A mower's upward camera sees all round in a convex mirror hung above it, inside a clear dome. This cap covers the mirror's back and joins it to its two supports. Datum: the mirror's axis, at the lower edge of its rim.

- Mirror: plated ABS, 39.9 mm across, its rim 4.2 mm high.
- Supports: two flat arms, 3 mm thick. Their tongues are 3 mm high and run outward from 20.2 mm radius, at 135 degrees to either side of straight ahead.
- The dome's inside is 10 mm up on the axis and about 7 mm up at 20 mm radius.
- It must hide as little of the camera's view as it can.
- Sunlight, and the shocks of driving; no other load. 20,000 a year.

The cap need only be a little wider than the mirror: 46 mm across, with a bore of 40.2 mm. The mirror's rim enters it 4.2 mm and meets a flat shoulder, which sets it square.

The crown is 2 mm thick and rises to 9 mm in a shallow dome, so it follows the clear dome and leaves 1 mm on the axis. Two notches in the rim, 3.1 mm wide and 3 mm deep, take the arms' tongues. They fix the angle while the glue sets.

ABS bonds well and expands like the mirror. It is injection moulded in black. The notches are open at the bottom, so the core forms them and the mould needs no slides.

The model, in FreeCAD:

```python
"""Apex cap."""

import FreeCAD as App
import Part
from FreeCAD import Vector

SIDES = (1, -1)  # left, right
ARM_TURN = 135
ARM_T = 3
MIRROR_R = 20


def spun(*profile):
    """A profile of (radius, z) revolved about Z."""
    points = [Vector(r, 0, z) for r, z in profile]
    face = Part.Face(Part.makePolygon(points + points[:1]))
    return face.revolve(Vector(0, 0, 0), Vector(0, 0, 1), 360)


r = MIRROR_R
cap = spun((r + 0.1, 0), (r + 3, 0), (r + 2.9, 5), (r - 2, 6.4), (8, 8.8), (0, 9), (0, 7), (8, 6.8), (r - 2, 4.2), (r, 4.2))
slot = Part.makeBox(5, ARM_T + 0.1, 3, Vector(r - 1, -ARM_T / 2 - 0.05, 0))
for side in SIDES:
    cap = cap.cut(slot.rotated(Vector(0, 0, 0), Vector(0, 0, 1), side * ARM_TURN))

result = cap
Part.show(result)
```
